Condensate runs off the cooling coil of a portable air conditioner. This part catches it and leads it to one outlet above a removable tank.

Datum: the floor under the middle of the cabinet's front; x right, y back, z up.

- The coil's underside is at z = 447, over x = ±228 and y = 17 to 114.
- The outlet is a 14 mm stainless tube, welded in at x = 144, y = 145.
- Separate 1 mm end plates, welded on, fill x = 260 to 261 on each side.
- An upright wall at y = 300 carries the rear edge, and can be drilled to suit.
- In front, a panel flange reaches y = 15. Above z = 472 other flanges begin.
- The tank bay needs all the room below z = 422, and 6 mm of foam goes under this part.
- It is wet all day and is not serviced.
- 600 a year.

Standing water and welded joints call for 304 stainless. I laser cut a 1 mm blank and fold it across its full 520 mm, with open ends for the end plates.

The floor falls 7° from front and rear to a gutter 32 mm wide, which lies along the line of the outlet. Its underside is at z = 429, so the foam ends at 423, above the tank bay. The coil limits the slope: at the front edge the floor passes 3 mm under it, and at 9° from the same gutter it would touch.

Front and rear walls rise to z = 470, which is 23 mm or more above the floor's edges and just under the flanges. Two pilot holes for the rear screws are at z = 460, above the water. The outlet hole is 14.2 mm, a close fit for welding. The gutter itself is level, so a film of water stays in it.

CAD program (FreeCAD, mm):

```python
"""Drip tray."""

import FreeCAD as App
import Part
from FreeCAD import Vector
from math import radians, tan

WIDTH = 526
T = 1
OUT = WIDTH / 2
INSIDE = OUT - 2 * T  # inner face of a side panel
DIVIDER_Y = 300
TRAY_Y = 15.5
TRAY_Z = (429, 470)
TRAY_FALL = 7
GUTTER_W = 32
DRAIN_AT = (144, 145)
DRAIN_D = 14
PILOT = 2.7
SCREWS = [(150, 460), (-150, 460)]  # x, z of the screws from the divider


def tray_floor():
    """The underside of the tray's floor, from front to rear."""
    return [(y, TRAY_Z[0] + (abs(y - DRAIN_AT[1]) - GUTTER_W / 2) * tan(radians(TRAY_FALL)))
            for y in (TRAY_Y, DRAIN_AT[1] - GUTTER_W / 2, DRAIN_AT[1] + GUTTER_W / 2, DIVIDER_Y)]


# bent sheet, open at the top and at both ends
end = INSIDE - T
outline = [(TRAY_Y, TRAY_Z[1]), *tray_floor(), (DIVIDER_Y, TRAY_Z[1]), (TRAY_Y, TRAY_Z[1])]
profile = Part.Face(Part.makePolygon([Vector(-end, y, z) for y, z in outline]))
tray = profile.extrude(Vector(2 * end, 0, 0))
bends = [e for e in tray.Edges
         if e.BoundBox.XLength > T and e.BoundBox.ZMax < TRAY_Z[1] - T]
tray = tray.makeFillet(2 * T, bends)
openings = [f for f in tray.Faces
            if f.BoundBox.XLength < T or f.BoundBox.ZMin > TRAY_Z[1] - T]
tray = tray.makeThickness(openings, -T, 1e-3)

# drain
tray = tray.cut(Part.makeCylinder((DRAIN_D + 0.2) / 2, 5, Vector(*DRAIN_AT, TRAY_Z[0])))

# pilot holes for the tapping screws
for x, z in SCREWS:
    tray = tray.cut(Part.makeCylinder(PILOT / 2, 5, Vector(x, DIVIDER_Y, z), Vector(0, -1, 0)))

result = tray
Part.show(result)
```
